An electrical cabinet, 725 mm wide, 505 deep and 880 high, sits on a robot controller in a factory hall. Design its body; two flat side sheets, each 2 mm thick, close the ends, and a door of about 14 kg closes the front. Positions are from the cabinet's lower left corner at the rear, seen from behind, with the side sheets on. Four M8 screws go down into the controller at x = 82.5 and 642.5, y = 65.5 and 415.5. Cables enter through the rear at height 70: glands for 25.5 mm holes at x = 60, 130 and 270, and for a 40.5 mm hole at x = 200. A mounting plate with about 7 kg of equipment is welded to the rear wall. Upright strips beside the door, one with its hinges, need an edge to be welded to at top and bottom. 30 a year.

Rear, top, bottom and front lips can all come from one sheet, which saves four long welds and keeps the corners tight. I wrap 2 mm DC01 round with four bends, laser cut beforehand with every hole in place.

The wrap is 721 mm wide, so a side sheet on each end brings the cabinet to 725. At the front, top and bottom turn in by 35 mm. These lips stiffen the long free edges, give the door a face to close on and give the upright strips an edge to meet flush. The front then becomes a closed frame that can carry the hinges.

Four 9 mm holes in the bottom take the M8 screws, driven from inside through the open front. The four gland holes sit low in the rear wall, so cables come in below the mounting plate's equipment.

The part in OpenSCAD (millimetres):

```openscad
// Cabinet shell.

$fn = 96;

CLEAR_8 = 9;  // clearance hole for M8
SKIN = 2;
CABINET = [725, 505, 880];
CABINET_LIP = 35;
CABINET_BOLTS = [560, 350];
CABINET_GLANDS = [  // x, z, hole
    [60, 70, 25.5],   // mains
    [130, 70, 25.5],  // controller
    [200, 70, 40.5],  // tools
    [270, 70, 25.5],  // safety
];
eps = 0.01;

width = CABINET[0];
depth = CABINET[1];
high = CABINET[2];

// Places at the corners of a rectangle.
module corners(dx, dy) {
    for (sx = [1, -1], sy = [1, -1])
        translate([sx * dx / 2, sy * dy / 2, 0])
            children();
}

// Plain hole, down from the origin.
module drill(d, depth) {
    translate([0, 0, -depth - eps])
        cylinder(d = d, h = depth + 2 * eps);
}

// The outer skin of the bent sheet, bends have an inner radius of SKIN.
module outline() {
    offset(r = 2 * SKIN)
        offset(delta = -2 * SKIN)
            square([depth, high]);
}

// The section of the bent sheet, open at the front between the lips.
module folded() {
    difference() {
        outline();
        offset(delta = -SKIN)
            outline();
        translate([depth - 2 * SKIN, CABINET_LIP])
            square([3 * SKIN, high - 2 * CABINET_LIP]);
    }
}

module cabinet_bolts(z) {
    translate([width / 2, depth / 2 - 12, z])
        corners(CABINET_BOLTS[0], CABINET_BOLTS[1])
            children();
}

difference() {
    translate([SKIN, 0, 0])
        rotate([90, 0, 90])
            linear_extrude(height = width - 2 * SKIN)
                folded();

    cabinet_bolts(SKIN)
        drill(CLEAR_8, SKIN);

    for (gland = CABINET_GLANDS)
        translate([gland[0], 0, gland[1]])
            rotate([90, 0, 0])
                drill(gland[2], SKIN);
}
```
